Needed: a seal between a robot's cast turret and its bolted motor cover. The room behind is kept under slight air pressure so that solvent vapour stays out.

- Both faces are flat and machined. Their common land runs 24 mm inward from this outline, symmetrical about x = 0 (x, y, corner radius in mm): (±224, 6, R75), (±267, 175, R420), (±253, 727, R248).
- M6 screws at (±86, 18), (±231, 84), (±253, 235), (±250, 370), (±245, 510), (±188, 634), (±68, 707).
- Inside pressure 50 Pa at least, 50 mbar at most.
- Solvent mist and wiping outside. The cover comes off for service and goes back on.
- 400 a year.

Solvent decides the material: FKM stands aromatic solvents, where common NBR would swell. Ketones and esters, such as MEK and butyl acetate, swell FKM badly: the joint must not be wiped with them, and how its edge stands their mist is to be tested. The pressure is tiny, so the seal only has to follow the faces between screws that are up to 172 mm apart. I take sheet 2 mm thick, of 60 Shore A, and let the screws squeeze it to about 1.7 mm, or 15%. Between greased faces that takes about 1 MPa, or some 3.2 kN at each screw, and an M6 tightened to 6 N m gives about 5 kN. Dry faces would grip the rubber, and the same screws would hardly squeeze it, so it is fitted with silicone-free grease each time.

The ring is one piece, so there is no joint to leak. Its outer edge lies 2.5 mm inside the land, and its inner edge ends with the land. That makes a band 21.5 mm wide. The fourteen holes are 6.6 mm and keep about 6 mm of rubber on the outside and 8 mm on the inside.

The 2.5 mm is room for the rubber to bulge. Rubber keeps its volume, so the squeeze from 2 to 1.7 mm widens the band by about 3.8 mm, half of it to each side. The outer edge then still lies about 0.6 mm inside the joint; the inner edge stands 1.9 mm into the room, where it does no harm. Set back by only 0.5 mm, the outer edge would stand some 1.5 mm out of the joint, where solvent and wiping reach it.

A steel-rule die cuts outline, window and holes in one stroke. It is cheap enough for 400 a year, and a flat ring needs no moulding.

CAD program (CadQuery, mm):

```python
"""Dome gasket."""

import cadquery as cq

GASKET = 2
CLEAR = {3: 3.4, 4: 4.5, 5: 5.5, 6: 6.6, 8: 9, 10: 11, 12: 13.5, 16: 17.5, 20: 24}


def across_y(half):
    return [*half, *((-x, y, *r) for x, y, *r in half[::-1] if x)]


DOME_RIM = across_y([(224, 6, 75), (267, 175, 420), (253, 727, 248)])
DOME_SCREWS = across_y([(86, 18), (231, 84), (253, 235), (250, 370), (245, 510), (188, 634), (68, 707)])
RIM = 24


def contour(corners, inset, thick):
    """A plate with the dome's rounded corners (x, y, radius), drawn in by inset."""
    low, middle, high = (radius - inset for x, y, radius in corners[:3])
    return (
        cq.Workplane("XY")
        .polyline([(x, y) for x, y, radius in corners])
        .close()
        .offset2D(-inset, "intersection")
        .extrude(thick)
        .edges("|Z and (<X or >X)")
        .fillet(middle)
        .edges("|Z and <Y")
        .fillet(low)
        .edges("|Z and >Y")
        .fillet(high)
    )


outline = contour(DOME_RIM, 2.5, GASKET)  # squeezed, the rubber bulges 1.9 to each side
window = contour(DOME_RIM, RIM, GASKET)
spots = DOME_SCREWS
size = 6

result = (
    outline.cut(window)
    .faces(">Z")
    .workplane(origin=(0, 0, GASKET))
    .pushPoints(spots)
    .hole(CLEAR[size])
)
```
